A tubular drive shaft in a robot's forearm, about 1 m long, 28.575 mm outside and 17.455 mm inside, in 42CrMo4, has to plug into its gear blind, when the wrist is slid on. Design the short tail that is joined to it. The gear has an internal involute spline of module 1, 26 teeth, 20°, with a 24 mm bore over its tips. Call its far end 0: the spline runs to 22 mm, opens in a cone to 25 mm, and then the hub's bore is 29.6 mm. A second shaft of 15.875 mm turns inside. Peak torque is 70 N·m and there is grease in the gear. One per robot, 1,500 a year; the shaft is cut to whatever length you leave it.

Hobbing teeth on a metre of tube would tie up a long machine, so I make a 53 mm end, turned and hobbed from 42CrMo4 like the shaft, and laser-weld it on.

The teeth are 26 mm long, and the first 3 mm taper down to the root, so the tail finds its gear without being seen. That leaves 19 mm of full engagement; the flanks carry 70,000 / (13 × 26 × 19 × 2) = 5.5 MPa, low enough for a joint that slides. Behind the teeth a neck 12 mm wide and 23.4 mm in diameter lets the hob run out. It is the weakest section, with 40 MPa of shear.

A 15 mm collar then has exactly the shaft's section, so the butt weld joins equal walls away from the neck. Welded cold, 42CrMo4 turns hard and can crack, so the joint is preheated by induction to about 300 °C, and the seam is tempered at about 550 °C before it is ground. At the joint, surface and bore are ground back 0.15 mm, so that the seam clears the hub and the inner shaft.

The model, in CadQuery:

```python
"""J5 spline end."""

import math
import cadquery as cq

BACKLASH = 0.08
SHAFT_D, WALL = 28.575, 5.56
MODULE, TEETH, SPLINE_END = 1, 26, 26
RUN_OUT = 12
WELD_COLLAR, SEAM_HALF, SEAM_DEEP = 15, 5, 0.15


def flank(module, teeth, backlash=BACKLASH):
    """Points (radius, half the tooth's angle) up an involute flank of 20 degrees."""
    pitch, angle = module * teeth / 2, math.radians(20)
    base, root, tip = pitch * math.cos(angle), pitch - 1.25 * module, pitch + module
    half = (math.pi * module / 2 - backlash) / (2 * pitch) + math.tan(angle) - angle
    rolls = [(r, math.acos(min(base / r, 1))) for r in (root + (tip - root) * k / 5 for k in range(6))]
    return [(r, half - math.tan(roll) + roll) for r, roll in rolls]


def tooth_gaps():
    step = math.pi / TEETH
    side = [(r * math.cos(step - a), r * math.sin(step - a)) for r, a in flank(MODULE, TEETH)]
    other, beyond = [(u, -v) for u, v in side], side[-1][0] + 1
    gap = (
        cq.Workplane("XY")
        .moveTo(*side[0])
        .spline(side[1:], includeCurrent=True)
        .lineTo(beyond, side[-1][1])
        .lineTo(beyond, other[-1][1])
        .lineTo(*other[-1])
        .spline(other[-2::-1], includeCurrent=True)
        .close()
        .extrude(SPLINE_END)
        .val()
    )
    return (
        cq.Workplane("XY")
        .polarArray(0, 180 / TEETH, 360, TEETH)
        .eachpoint(lambda loc: gap.moved(loc))
    )


def spline_blank():
    """A lead-in, the teeth, the neck in which the hob runs out, and a collar with the shaft's own section."""
    tip = MODULE * (TEETH + 2) / 2
    neck = MODULE * (TEETH - 2.6) / 2
    outer, inner = SHAFT_D / 2, SHAFT_D / 2 - WALL
    collar = SPLINE_END + RUN_OUT
    end = collar + WELD_COLLAR
    seam = end - SEAM_HALF
    profile = [
        (neck, 0),
        (tip, 3),
        (tip, SPLINE_END),
        (neck, SPLINE_END),
        (neck, collar),
        ((tip + outer) / 2, collar),
        (outer, collar + 1),
        (outer, seam),
        (outer - SEAM_DEEP, seam),
        (outer - SEAM_DEEP, end),
        (inner + SEAM_DEEP, end),
        (inner + SEAM_DEEP, seam),
        (inner, seam),
        (inner, 0.5),
        (inner + 0.5, 0),
    ]
    return cq.Workplane("XZ").polyline(profile).close().revolve(360, (0, 0, 0), (0, 1, 0))


result = spline_blank().cut(tooth_gaps())
```
